- Gives the open rear of a robot's wrist a finished face that matches its front. Seen from the front, the wrist has a round head of 24 mm radius on a stem 42 mm wide. The front's outer edge is bevelled by 1.2 mm.
- Datum: the wrist's roll axis, and the seat plane at the rear end of an aluminium shelf.
- The shelf's end is 42 mm wide and reaches from 40 to 48 mm below the axis. It has M3 threads 12 mm to either side, 44 mm below the axis, with room for 4 mm of screw.
- A fixed cover ends 0.25 mm inside the seat plane; this part swings past it by ±80°.
- No load but touch; sleeves brush against it.
- 300 a year, two a robot.

With no load to carry, looks and the moving gap decide. The plate repeats the front's outline, a 24 mm radius running into a stem 42 mm wide, and ends flush with the shelf's lower edge. A square outer edge would not match the bevelled front, and sleeves would brush over a sharp corner. So that edge has a 1.2 mm bevel round the head and down the sides, and one of 0.3 mm along the bottom, where the countersinks leave only 0.6 mm.

Its inner face sits on the shelf's end, and is cut back by 1 mm everywhere above the shelf, which leaves 1.25 mm to the cover that it swings past. A warped print takes up part of that gap, so flatness has to be checked on arrival.

The gap is that wide because of touch. The plate is held only at the shelf, 40 mm below the axis, and is 4 mm thick above it. In PA12 (1700 MPa) a push of 2.4 N at the axis bends the top of the head in by 0.25 mm, which is all the gap that a plate with a plain inner face would have, so that it would rub on the cover. The gap of 1.25 mm takes about 12 N.

At the shelf it is 5 mm thick, enough to hold countersunk M3 heads flush, with about 3 mm of plastic beneath the cones, so no sleeve catches on them. M3 × 8 screws then reach 3 mm into the shelf, enough for a cover. PA12 is tough enough for knocks at the wrist, and the plate prints in the same batch as other small covers. It is painted.

CAD program (build123d, mm):

```python
"""Yoke cheek.

The origin is the arm's shoulder, not the wrist: the roll axis runs along y at x = 0, z = -598, and the seat plane is y = 38. +y is the rear, +z is up.
"""

import math
from build123d import *

def sin(a):
    return math.sin(math.radians(a))


def cos(a):
    return math.cos(math.radians(a))


def polar(r, a):
    return r * cos(a), r * sin(a)


def grid(us, vs):
    return [(u, v) for u in us for v in vs]


def pair(u):
    return u, -u


WRIST_ROLL = 598
HAND_FLANGE = 680
CLEAR = {2: 2.4, 2.5: 2.9, 3: 3.4, 4: 4.5, 5: 5.5, 6: 6.6, 8: 9, 10: 11}
LINK_T = 8
YOKE_R = 24
YOKE_HALF = 21
YOKE_Y = (-40.5, 38)
SENSOR_H = 34
SENSOR_Z = SENSOR_H - HAND_FLANGE
DOWN = (Align.CENTER, Align.CENTER, Align.MAX)
CUT = Mode.SUBTRACT


def belt(*wheels):
    """A sketch drawn anticlockwise round circles (u, v, radius); a negative radius is a hollow, and none a corner."""
    wheels = [(*w, 0)[:3] for w in wheels]
    normals = [math.degrees(math.atan2(b[1] - a[1], b[0] - a[0]) - math.acos(round((a[2] - b[2]) / math.dist(a[:2], b[:2]), 12)))
               for a, b in zip(wheels, wheels[1:] + wheels[:1])]
    turns = []
    for k, (u, v, r) in enumerate(wheels):
        sweep = (normals[k] - normals[k - 1]) % 360 - (360 if r < 0 else 0)
        turns.append([Vector(u, v) + Vector(*polar(r, normals[k - 1] + sweep * t)) for t in ((0, 0.5, 1) if r else (0,))])
    return joined(turns)


def hollow(r, half, radius):
    """For belt: the hollow between a circle of radius r and a straight side at half its width; gives how far out and how far along its centre lies."""
    return half + radius, math.sqrt((r + radius) ** 2 - (half + radius) ** 2)


def joined(turns):
    with BuildSketch(mode=Mode.PRIVATE) as sketch:
        with BuildLine():
            for turn, following in zip(turns, turns[1:] + turns[:1]):
                if len(turn) == 3:
                    ThreePointArc(*turn)
                if (turn[-1] - following[0]).length > 1e-4:
                    Line(turn[-1], following[0])
        make_face()
    return sketch.sketch


def discs(d, *spots):
    with BuildSketch(mode=Mode.PRIVATE) as sketch:
        with Locations(*(spots or [(0, 0)])):
            Circle(d / 2)
    return sketch.sketch


def on(axis, at, sketch):
    """The sketch square to an axis: its u and v are y and z on x, x and z on y, x and y on z."""
    return {"x": Plane.YZ.offset(at), "y": Plane.XZ.offset(-at), "z": Plane.XY.offset(at)}[axis] * sketch


def prism(axis, start, end, sketch, mode=Mode.ADD):
    """Extrudes the sketch along an axis from one coordinate to another."""
    return extrude(on(axis, min(start, end), sketch), abs(end - start), dir=[float(axis == a) for a in "xyz"], mode=mode)


def holes(axis, start, end, d, *spots):
    prism(axis, start, end, discs(d, *spots), CUT)


def countersinks(m, face, *spots):
    """Seats for ISO 10642 heads in a face that looks up its plane's z."""
    with Locations(*(face * Pos(*s) for s in spots)):
        Cone(m / 2, 1.12 * m, 0.62 * m, align=DOWN, mode=CUT)


def yoke_outline():
    x, z = hollow(YOKE_R, YOKE_HALF, 12)
    return belt((0, -WRIST_ROLL, YOKE_R), (-x, -WRIST_ROLL - z, -12), (-YOKE_HALF, SENSOR_Z), (YOKE_HALF, SENSOR_Z), (x, -WRIST_ROLL - z, -12))


screws = grid(pair(12), (SENSOR_Z + LINK_T / 2,))
seat, outside = YOKE_Y[1], YOKE_Y[1] + 5
shelf_top, above = SENSOR_Z + LINK_T, 30 - WRIST_ROLL
with BuildPart() as cheek:
    prism("y", seat, outside, yoke_outline())
    prism("y", seat, seat + 1, belt((-30, shelf_top), (30, shelf_top), (30, above), (-30, above)), CUT)  # room to bend when touched, before it meets the cover
    chamfer(cheek.faces().sort_by(Axis.Y)[-1].edges().sort_by(Axis.Z)[1:], 1.2)  # head and sides, like the front
    chamfer(cheek.faces().sort_by(Axis.Y)[-1].edges().sort_by(Axis.Z)[0], 0.3)  # bottom, close to the countersinks
    holes("y", seat, outside, CLEAR[3], *screws)
    countersinks(3, Plane((0, outside, 0), x_dir=(-1, 0, 0), z_dir=(0, 1, 0)).location, *screws)

result = cheek.part
```
